The thigh of a robot's front leg is a pair of side plates, ideally alike, between the lift axis and the knee axis, 172 mm apart. Distances in mm run from the lift axis.

- At both axes the plates' inner faces are 45.7 apart. One plate meets a servo horn there, with two M2 screws on a 17 circle, across the leg, and a centre screw that must stay reachable. The other holds a flanged bearing, 8 in diameter, pressed in from outside.
- Between the axes a spacer 22 wide and 42 long joins the plates. It has M2.5 nuts 16 either side of its middle, 4.8 off the plates' centreline.
- The full width must stay free to 67 from the lift axis, where the raised thigh straddles the hip, and within 40 of the knee axis.
- The next leg's hip is 60 away, so a narrow thigh helps.
- One plate alone may carry 2.6 N m in its own plane.
- Eight plates a year.

The fork has to be wide at its ends and the spacer is narrow, so each plate steps inward by (45.7 − 22) / 2 = 11.85 mm. The first joggle starts at 70 mm, just past the hip, and the second ends 42.2 mm before the knee, both counted at the bends' corners. The bends' rounding reaches 1.7 mm further, to 68.3 mm from the lift axis and 40.5 mm from the knee, which is clear of both. That takes joggles of 58°: at 55° the rounding would end 38.8 mm before the knee, 1.2 mm inside the 40 to be kept free. Between two parallel legs this leaves 60 − 26 = 34 mm; straight plates would leave 10.

Laser-cut 2 mm 5052-H32, 24 mm wide, is joggled on a brake. Two long slots lie near the lift end. There 2.6 N m gives 2,600 × 12 / 1,940 = 16 MPa, which is no concern. The joggles are the weak spot: on their 58° slope the same load twists the strip with 2.6 × sin 58° = 2.205 N m. That is 3 × 2,205 / (24 × 2²) = 69 MPa in shear, and 5052-H32 yields at about 0.58 × 193 = 112. In 1.5 mm sheet it would be 3 × 2,205 / (24 × 1.5²) = 122 MPa, 9% too much, and one plate alone would start to take a set. The seats are spot-faced on the outside, 10 across and 0.5 deep, so that the bearing's flange sits 1.5 mm from the inner face.

Both ends have the same holes: a reamed 7.99 mm seat and two for M2. The seat grips a bearing on one plate and gives access to the horn's centre screw on the other. Spacer holes lie on both sides of the centreline, so a plate can be turned over. One shape then makes both halves of the fork. Seats are reamed and spot-faced in a jig after bending, which keeps the axes true.

The model, in CadQuery:

```python
"""Front femur plate."""

import math
import cadquery as cq

THICK = 2  # thinner sheet would yield in the joggles
CLEAR_M2 = 2.2
CLEAR_M2_5 = 2.7
EDGE_RADIUS = 1
CLINCH_DROP = 6.2
CLINCH_EDGE = 5  # from a clinch nut's centre to the sheet's edge; its maker asks for 4.8
PIVOT_Z = -27.1
HORN_TOP = 17
HORN_CIRCLE = 17
BEARING_D = 8
BEARING_WIDTH = 4
BEARING_FLANGE = 0.9
BEARING_SEAT, SEAT_LEAD_IN = BEARING_D - 0.01, 0.3  # reamed N7, a snug fit; the flange and the idler screw locate the bearing
SEAT_DEPTH, SPOT_FACE_D = 1.5, 10  # a spot face on the outside takes the bearing's flange
IDLER_FACE = PIVOT_Z - BEARING_WIDTH + BEARING_FLANGE  # floor of the spot face on the idler's side
FORK_WIDTH = 24
WEB_LENGTH = 42
WEB_WIDTH = 22
WEB_TOP = 11
WEB_SCREW_PITCH, WEB_SCREW_Y = WEB_LENGTH / 2 - CLINCH_EDGE, WEB_TOP - CLINCH_DROP  # drawn in from the web's ends for the clinch nuts
WEB_MARGIN, WEB_GAP = 1.5, 0.5
JOGGLE_AT, JOGGLE_ANGLE, JOGGLE = 70, 58, (HORN_TOP - IDLER_FACE - SEAT_DEPTH - WEB_WIDTH) / 2
JOGGLE_RUN = JOGGLE / math.tan(math.radians(JOGGLE_ANGLE))
WEB_START = JOGGLE_AT + JOGGLE_RUN + WEB_MARGIN
SLOT_FROM, SLOT_TO, SLOT_WIDTH, SLOT_Y = 22, 60, 3.5, 5
FEMURS = {"Front femur plate": (172, 1), "Middle femur plate": (202, 2), "Rear femur plate": (160, 1)}  # between axes, webs


def bent_strip(corners, thickness, width):
    """Bent strip, from the corners of its middle line."""
    headings = [math.atan2(z2 - z1, x2 - x1) for (x1, z1), (x2, z2) in zip(corners, corners[1:])]
    sides = {1: [], -1: []}
    bends = []
    for (x, z), before, after in zip(corners, headings[:1] + headings, headings + headings[-1:]):
        middle, turn = (before + after) / 2, after - before
        reach = thickness / 2 / math.cos(turn / 2)
        for side in (1, -1):
            point = (x - side * reach * math.sin(middle), z + side * reach * math.cos(middle))
            sides[side].append(point)
            if turn:
                bends.append((point, 1.5 * thickness - side * math.copysign(thickness / 2, turn)))

    strip = (
        cq.Workplane("XZ", origin=(0, width / 2, 0))
        .polyline(sides[1] + sides[-1][::-1])
        .close()
        .extrude(width)
    )
    for (x, z), radius in bends:
        strip = strip.edges(cq.selectors.NearestToPointSelector((x, 0, z))).fillet(radius)
    return strip


def femur_slots():
    return (
        cq.Workplane("XY", origin=((SLOT_FROM + SLOT_TO) / 2, 0, 0))
        .rarray(1, 2 * SLOT_Y, 1, 2)
        .rect(SLOT_TO - SLOT_FROM, SLOT_WIDTH)
        .extrude(THICK)
        .edges("|Z")
        .fillet(EDGE_RADIUS)
    )


def web_centres(webs):
    return [WEB_START + WEB_LENGTH / 2 + k * (WEB_LENGTH + WEB_GAP) for k in range(webs)]


def web_end(webs):
    return web_centres(webs)[-1] + WEB_LENGTH / 2


def femur_corners(length, webs):
    """Middle line of a femur plate, seen on its edge, running past the rounded ends."""
    waist_end = web_end(webs) + WEB_MARGIN
    end, waist = THICK / 2, THICK / 2 - JOGGLE
    return [(-FORK_WIDTH, end), (JOGGLE_AT, end), (JOGGLE_AT + JOGGLE_RUN, waist), (waist_end, waist), (waist_end + JOGGLE_RUN, end), (length + FORK_WIDTH, end)]


def make_femur_plate(length, webs):
    """From the lift axis along x to the knee; the inner face of both ends at z = 0, the waist joggled toward -z."""
    axes = [(0, 0), (length, 0)]
    horn_screws = [(x, y) for x, _ in axes for y in (-HORN_CIRCLE / 2, HORN_CIRCLE / 2)]
    web_screws = [
        (x + dx, y)
        for x in web_centres(webs)
        for dx in (-WEB_SCREW_PITCH, 0, WEB_SCREW_PITCH)
        for y in (-WEB_SCREW_Y, WEB_SCREW_Y)
    ]
    outline = (
        cq.Workplane("XY", origin=(0, 0, -2 * JOGGLE))
        .pushPoints([(length / 2, 0)])
        .slot2D(length + FORK_WIDTH, FORK_WIDTH)
        .pushPoints(axes)
        .circle(BEARING_SEAT / 2)
        .pushPoints(horn_screws)
        .circle(CLEAR_M2 / 2)
        .pushPoints(web_screws)
        .circle(CLEAR_M2_5 / 2)
        .extrude(4 * JOGGLE)
    )
    spot_faces = (
        cq.Workplane("XY", origin=(0, 0, SEAT_DEPTH))
        .pushPoints(axes)
        .circle(SPOT_FACE_D / 2)
        .extrude(THICK)
    )
    return (
        bent_strip(femur_corners(length, webs), THICK, 2 * FORK_WIDTH)
        .intersect(outline)
        .cut(femur_slots())
        .cut(spot_faces)
        .edges("%CIRCLE")
        .filter(lambda edge: math.isclose(edge.radius(), BEARING_SEAT / 2) and edge.Center().z > SEAT_DEPTH / 2)
        .chamfer(SEAT_LEAD_IN)
    )


result = make_femur_plate(*FEMURS["Front femur plate"])
```
